Above the steered drive wheel, the motor's leads lie in a loose coil. Something has to keep them off the turning tyre and give them a fixed point.

Datum is the steering axis, at the height of the tyre's top. The tyre is 70 mm wide. A steel disc with a 100 mm bore lies 28 mm above. Two steel ribs have their inner faces 60 mm to either side. A steel upright stands from 42 to 62 mm out toward the motor, with an opening 68 mm wide whose sill is 4 mm up.

The leads form a bundle of 14 mm, coil at 36 mm radius, and come in from the motor through that opening. Seen from above, the coil starts 70° clockwise from the motor's direction and rises clockwise. All these neighbours steer together through ±90°, while the leads' upper end stays still. The only load is the leads' own pull. 50 a year, indoors.

The space is 28 mm high and the bundle takes 14, so a thin flat plate is enough. I cut it by laser from 3 mm S235. It lies on the opening's sill, 4 mm above the tyre, and leaves 21 mm under the disc.

The main field is 120 mm wide, fits between the ribs and is welded to them. It reaches 50 mm past the steering axis, as far as the bore above, so the whole coil lies over it. Its free corners are rounded to 20 mm.

A tongue 60 mm wide passes through the 68 mm opening and ends 88 mm out. Two 5 mm holes there take a cable tie where the leads run on to the coil, so the steering's movement doesn't reach the motor's terminals.

The leads rub on the edges, so the plate is tumbled before welding and coated afterwards.

CAD program (build123d, mm):

```python
"""Lead tray. Lies between the ribs, keeps the coiled leads off the tyre, and has a tongue that they are tied to.

The origin is on the steering axis at the plate's underside, 4 mm above the tyre's top; x points toward the motor, z up."""

from build123d import *

CENTRE = [(0, 0)]


def grid(us, vs):
    return [(u, v) for u in us for v in vs]


def both(u):
    return -u, u


COIL_R = 36
COIL_START = -70
TIE_HOLE = 5
RING_BORE = 100
UPRIGHT_X = 42
UPRIGHT_T = 20
RIB_Y = 60
LEAD_TRAY_T = 3
LEAD_NOTCH = 68
COIL_ENTRY = Plane.XY.rotated((0, 0, COIL_START))
TRAY_TIE = (COIL_R, 68)  # on the coil's tangent
GEARBOX_X = UPRIGHT_X + UPRIGHT_T


def boss(d, z0, z1, places=CENTRE, plane=Plane.XY, mode=Mode.ADD):
    with BuildSketch(plane.offset(z0)) as outline:
        with Locations(*places):
            Circle(d / 2)
    extrude(outline.sketch, z1 - z0, dir=plane.z_dir, mode=mode)


def holes(d, z0, z1, places=CENTRE, plane=Plane.XY):
    boss(d, z0, z1, places, plane, Mode.SUBTRACT)


def plate(corners, z0, z1, plane=Plane.XY, mode=Mode.ADD):
    """An outline of corners (u, v) or (u, v, radius)."""
    with BuildSketch(plane.offset(z0)) as outline:
        Polygon(*[corner[:2] for corner in corners], align=None)
        for u, v, r in (corner for corner in corners if len(corner) == 3):
            fillet(outline.vertices().sort_by_distance((u, v, 0))[0], r)
    extrude(outline.sketch, z1 - z0, dir=plane.z_dir, mode=mode)


def shifted(places, u, v):
    return [(u + a, v + b) for a, b in places]


tongue = LEAD_NOTCH / 2 - 4
half = [(-RING_BORE / 2, RIB_Y, 20), (UPRIGHT_X, RIB_Y), (UPRIGHT_X, tongue), (GEARBOX_X + 26, tongue, 6)]
with BuildPart() as tray:
    plate([(u, -v, *r) for u, v, *r in half] + half[::-1], 0, LEAD_TRAY_T)
    holes(TIE_HOLE, 0, LEAD_TRAY_T, shifted(grid(both(8), [0]), *TRAY_TIE), COIL_ENTRY)

result = tray.part
```
